On the side of a small servo motor, this cap covers the power lead's entry and anchors the lead. Datum (mm): the motor's flat z 0, midway between the cap's two screws, x rearward.
- Screws: M2.5 × 8 at y ±6.2, at least 2.5 into the motor. Their threads open into its inside, so threadlocker seals them.
- Gasket: 1 thick, wants a fifth of squeeze; sealing ground x −11.5 to 11.5, y ±11.8.
- Lead: 7 round, enters from the front at z 6. A rubber bush 17.4 wide, 10.7 high and 2.2 long seals it, ending at x −7.6; its nose, 9.3 wide, runs on round the lead to x −11.2. A crimped hexagon ring, 8.4 across flats and 2.5 long, starts at x −6.4; hold it against pull, push and twist. Behind it, three of the lead's four cores go down into the motor at (5.5, 3) and the fourth to the earth lug.
- Earth lug at (7.1, −6.5), 3.2 high.
- A second 6.8 mm lead passes behind: its axis runs from x 16.9, z 6.6 upward, leaning 35° forward. It leaves a hood, which begins at x 11.6, through a rubber grommet 9 across, whose outer face crosses the axis at z 9.8.
- Height limit 16.
- IP65; 30,000 yearly.

I mould the cap in flame-retardant, glass-filled PBT with 1.3 mm walls, thinned to 1.15 mm along the sides above the foot's 2.6 mm band and to about 1 mm round the screw recesses. The blocks under the screw heads are solid, 4.6 mm high, and may sink a little. It parts at its foot, and one core forms the inside.

Two feet round the screws pass through the gasket and stand on the motor. They are 0.8 mm long, so the 1 mm gasket is squeezed by a fifth. The screw heads sit 5.4 mm above the motor, which leaves 2.6 mm of thread in it.

The crimped ring drops into a pocket as the cap goes on. A bulkhead in front takes the lead's pull, two shoulders behind take its push, and two cheeks along the hexagon's flats take its twist. The same bulkhead closes the bush's pocket.

The cap stands 12.3 mm high. A square rear corner of that height would lie in the second lead's path, so the roof falls at 38° toward the back and leaves that lead 1.4 mm. The tightest gaps are 0.3 mm, to the lead's grommet and to the hood.

The part in CadQuery (millimetres):

```python
"""Power cap. z = 0 is its rim, 0.8 above the motor's flat; x and y are the brief's."""

from math import cos, radians, sin, tan
import cadquery as cq

TIE_CLEAR = 2.8
MOULD_DRAFT = 0.6
GRIP_AF = 8.4
GRIP_L = 2.5
GRIP_PLAY = 0.1
GRIP_WALL = 1
GRIP_HALF = GRIP_AF / 2 + GRIP_PLAY
CAP_FRONT = -11.2
CAP_REAR = 11.3
CAP_H = 11.5
CAP_W, CAP_SCREW_Y, CAP_WALL = 22, 6.2, 1.3
CAP_BAND, CAP_STEP, CAP_EDGE, CAP_SLOPE_X, CAP_SLOPE = 2.6, 0.15, 0.8, 3.8, 38
CAP_SEAT, CAP_RECESS_W = 4.6, 5.5
CAP_GAP = 0.8
CAP_LEAD_H, BUSH_NOSE, CAP_FOOT_D = 5.2, 9, 4.6
BUSH_END = -7.6
CAP_GRIP = BUSH_END + GRIP_WALL + 2 * GRIP_PLAY  # front of the grip ring
CAP_BOSS = CAP_RECESS_W / 2 + 1
POWER_D = 7


def lean(angle, length):
    return length * tan(radians(angle))


CAP_SCREWS = [(0, CAP_SCREW_Y), (0, -CAP_SCREW_Y)]


def cap_plan(inset=0, sides=0):
    return (
        cq.Sketch()
        .push([((CAP_FRONT + CAP_REAR) / 2, 0)])
        .rect(CAP_REAR - CAP_FRONT - 2 * inset, CAP_W - 2 * (inset + sides))
        .reset()
        .vertices()
        .fillet(1)
        .reset()
    )


def cap_slope(inset=0):
    """Everything above the cap's sloping back."""
    normal = (sin(radians(CAP_SLOPE)), 0, cos(radians(CAP_SLOPE)))
    return (
        cq.Workplane(cq.Plane((CAP_SLOPE_X, 0, CAP_H), (0, 1, 0), normal))
        .workplane(offset=-inset)
        .rect(60, 60)
        .extrude(30)
    )


def lead_arch(x, grow=0):
    """The arch in the cap's front wall, which the bush's nose fills."""
    flare = lean(2, CAP_LEAD_H)
    half = BUSH_NOSE / 2 + grow
    return (
        cq.Workplane("YZ", origin=(x, 0, 0))
        .moveTo(-half - flare, 0)
        .lineTo(half + flare, 0)
        .lineTo(half, CAP_LEAD_H)
        .threePointArc((0, CAP_LEAD_H + half), (-half, CAP_LEAD_H))
        .close()
    )


def grip_walls(grow=0):
    """Outline of the walls round the grip ring."""
    front, back = CAP_GRIP - GRIP_PLAY, CAP_GRIP + GRIP_L + GRIP_PLAY
    outside = GRIP_HALF + GRIP_WALL + grow
    inside = GRIP_HALF + 0.05 - grow
    channel = CAP_SCREW_Y - CAP_BOSS + 0.1 - grow
    half = [
        (front - GRIP_WALL - grow, CAP_W / 2 + grow),
        (front + grow, CAP_W / 2 + grow),
        (front + grow, outside),
        (back + GRIP_WALL + grow, outside),
        (back + GRIP_WALL + grow, channel),
        (back - grow, channel),
        (back - grow, inside),
        (front + grow, inside),
    ]
    return half + [(x, -y) for x, y in reversed(half)]


def cap_room():
    """What the mould's core forms: pockets for bush and grip ring, channel between the screw bosses and room for the earth lug"""
    plan = (
        cap_plan(CAP_WALL)
        .push([(x, y * 1.6) for x, y in CAP_SCREWS])
        .slot(1.2 * CAP_SCREW_Y, 2 * CAP_BOSS, 90, mode="s")
        .reset()
    )
    room = (
        cq.Workplane("XY")
        .placeSketch(plan)
        .extrude(CAP_H - CAP_WALL, taper=MOULD_DRAFT)
        .cut(cap_slope(CAP_WALL))
        .edges()
        .filter(lambda e: min(v.Z for v in e.Vertices()) > CAP_H / 3)
        .fillet(0.4)
    )
    # A bulkhead takes the lead's pull, two cheeks its twist, and two shoulders its push
    walls = (
        cq.Workplane("XY")
        .polyline(grip_walls())
        .close()
        .workplane(offset=CAP_H)
        .polyline(grip_walls(lean(0.5, CAP_H)))
        .close()
        .loft()
    )
    lead = lead_arch(BUSH_END - 0.5, (POWER_D - BUSH_NOSE) / 2 + GRIP_PLAY).extrude(GRIP_WALL + 1)
    return room.cut(walls).union(lead)


cap = (
    cq.Workplane("XY")
    .placeSketch(cap_plan(sides=CAP_STEP))
    .extrude(CAP_H, taper=MOULD_DRAFT)
    .cut(cap_slope())
    .edges()
    .filter(lambda e: min(v.Z for v in e.Vertices()) > CAP_H / 3)
    .fillet(CAP_EDGE)
)
cap = cap.union(cq.Workplane("XY").placeSketch(cap_plan()).extrude(CAP_BAND, taper=MOULD_DRAFT))

recess_l = 1.2 * CAP_SCREW_Y + CAP_RECESS_W
recess_grow = 2 * lean(MOULD_DRAFT, CAP_H)
for x, y in CAP_SCREWS:
    recess = (
        cq.Workplane("XY", origin=(x, y * 1.6, CAP_SEAT))
        .slot2D(recess_l, CAP_RECESS_W, 90)
        .workplane(offset=CAP_H)
        .slot2D(recess_l + recess_grow, CAP_RECESS_W + recess_grow, 90)
        .loft()
    )
    cap = cap.cut(recess)

cap = cap.cut(cap_room())
cap = cap.cut(lead_arch(CAP_FRONT).extrude(CAP_WALL + 0.5))

# Feet pass the gasket and stand on the pad
feet = cq.Workplane("XY", origin=(0, 0, -CAP_GAP)).pushPoints(CAP_SCREWS)
cap = cap.union(feet.circle(CAP_FOOT_D / 2).extrude(CAP_GAP))
ties = cq.Workplane("XY", origin=(0, 0, -CAP_GAP)).pushPoints(CAP_SCREWS)
cap = cap.cut(ties.circle(TIE_CLEAR / 2).extrude(CAP_GAP + CAP_SEAT))

result = cap
```
